- Holds one end of a cross bar on which the slack lower run of a conveyor belt slides.
- Datum: the vertical inner face of a 50 mm high stainless rail, at its mid-height.
- Bar: tube of 20 mm diameter, square to the rail. Its end is 13.5 mm from the face and its axis 84 mm above the datum.
- In the way: a 3 mm flange lies on top of the rail, 25 to 28 mm above the datum, and sticks out 8.5 mm past the face.
- Load: 30 N down from belt and bar, and 8 N of belt drag along the rail.
- Damp air, with drips from washing.
- Needed: 48 a year.

The loads are small; the shape comes from reaching round the flange. A flat 6 mm piece of 304, laser-cut and tumbled, does it without a fold and welds to both rail and bar.

Its foot is 40 mm high and centred on the rail, so it ends 5 mm below the flange. The neck starts 13.5 mm from the rail's face, which clears the flange's edge by 5 mm. It is 20 mm wide and rises to 74 mm, where the bar rests on it with its end flush.

Belt drag bends the neck in its thin direction: 8 N x 74 mm on a 20 x 6 section gives 5 MPa. Strength would allow thinner sheet; 6 mm also gives the round bar a seat wide enough to weld.

The part in OpenSCAD (millimetres):

```openscad
// Return lug.

$fn = 96;

SKIN = 1.5;
HALF = 750;
FRAME_TOP = 960;
TUBE = 50;
TOP_RAIL_W = 25;
FRAME_Y = HALF - SKIN;
TOP_RAIL_Z = FRAME_TOP - TUBE / 2;
SHAFT_Z = 1070;
BELT_R = 32;
BELT_T = 9;
RETURN_BAR_D = 20;
RETURN_BAR_HALF = 710;
RETURN_LUG_T = 6;
RETURN_BAR_Z = SHAFT_Z - BELT_R - BELT_T - RETURN_BAR_D / 2;

near = FRAME_Y - TOP_RAIL_W - RETURN_BAR_HALF;
far = near + RETURN_BAR_D;
top = RETURN_BAR_Z - RETURN_BAR_D / 2 - TOP_RAIL_Z;

module lug() {  // x points inward from the top rail
    linear_extrude(RETURN_LUG_T)
        polygon([[0, -20], [far, -20], [far, top], [near, top], [near, 20], [0, 20]]);
}

lug();
```
